A mobile robot's battery slides out to the rear through an opening in its round skirt. Design the lid for that opening. Heights are from the floor, angles from straight back about the robot's axis.

- The skirt is 270 mm in outside radius and 3 mm thick. Its opening spans 90°, from 131 mm up to the skirt's top edge at 186 mm; another cover begins at 186.5 mm.
- The lid lies flush with the skirt.
- Behind each end of the opening a lug stands against the skirt's inside and reaches 3.5° into the opening. It has pilot holes for 2.9 mm tapping screws at 43.2°, at 150 and 174 mm.
- The lid carries two charging contacts with M14 threads and 24 mm flanges, at ±6° and 163 mm high. The robot backs onto its dock with them.
- It is wiped daily with disinfectant and removed only for service.
- 300 a year.

The lid continues a cylinder, so it curves one way only. I cut it flat from 3 mm ABS and bend it hot over a form of the skirt's radius. That needs no draft and no tool of its own, and the same wall lets it sit flush on the lugs.

It spans 89.8°, which leaves about 0.5 mm at each end, and starts at 131.5 mm for the same gap below. The top edge is level with the skirt's at 186 mm.

Four 3.4 mm holes take the tapping screws. They lie 8 mm in from the ends, so about 6 mm of material remains beside each hole. Two 14.5 mm holes pass the contacts' threads with 0.5 mm of play, and the 24 mm flanges cover them and spread the docking force. Paint gives the surface that is wiped.

The model, in CadQuery:

```python
"""Battery hatch. Azimuths count from the robot's front, -y, toward +x: straight back is 180."""

import math

import cadquery as cq

CLEAR = {3: 3.4, 4: 4.5, 5: 5.5, 6: 6.6, 8: 9.0}  # ISO 273 medium
SIDES = (-1, 1)
WALL = 3
SEAM = 0.5
BASE_R = 270
SKIRT_Z = (42, 186)
BATTERY_HATCH_ARC = 90
BATTERY_HATCH_Z = 131
HATCH_LID_ARC, HATCH_SCREW_INSET, HATCH_SCREW_Z = BATTERY_HATCH_ARC - 0.2, 1.8, (150, 174)
DOCK_Z = 163
DOCK_AZIMUTHS = (174, 186)


def radial(azimuth, radius, z):
    """A place on an upright cylinder: its z points outward, its y up."""
    a = math.radians(azimuth)
    return cq.Plane(
        origin=(radius * math.sin(a), -radius * math.cos(a), z),
        xDir=(math.cos(a), math.sin(a), 0),
        normal=(math.sin(a), -math.cos(a), 0),
    )


def rolled(radius, thickness, low, high, arc, middle=0):
    """A curved strip inside radius, arc degrees long about the azimuth middle."""

    def at(r, azimuth):
        a = math.radians(azimuth)
        return r * math.sin(a), -r * math.cos(a)

    start, end = middle - arc / 2, middle + arc / 2
    inner = radius - thickness
    return (
        cq.Workplane("XY", origin=(0, 0, low))
        .moveTo(*at(radius, start))
        .threePointArc(at(radius, middle), at(radius, end))
        .lineTo(*at(inner, end))
        .threePointArc(at(inner, middle), at(inner, start))
        .close()
        .extrude(high - low)
    )


def holes(body, places, diameter, depth):
    """Holes that run from each place along its -z."""
    for place in places:
        body = body.cut(cq.Workplane(place).circle(diameter / 2).extrude(-depth))
    return body


def dock_places(radius):
    return [radial(a, radius, DOCK_Z) for a in DOCK_AZIMUTHS]


def hatch_screws(radius):
    return [radial(180 + side * (BATTERY_HATCH_ARC / 2 - HATCH_SCREW_INSET), radius, z) for side in SIDES for z in HATCH_SCREW_Z]


hatch = rolled(BASE_R, WALL, BATTERY_HATCH_Z + SEAM, SKIRT_Z[1], HATCH_LID_ARC, 180)
hatch = holes(hatch, dock_places(BASE_R + 1), 14.5, 6)
hatch = holes(hatch, hatch_screws(BASE_R + 1), CLEAR[3], 6)

result = hatch
```
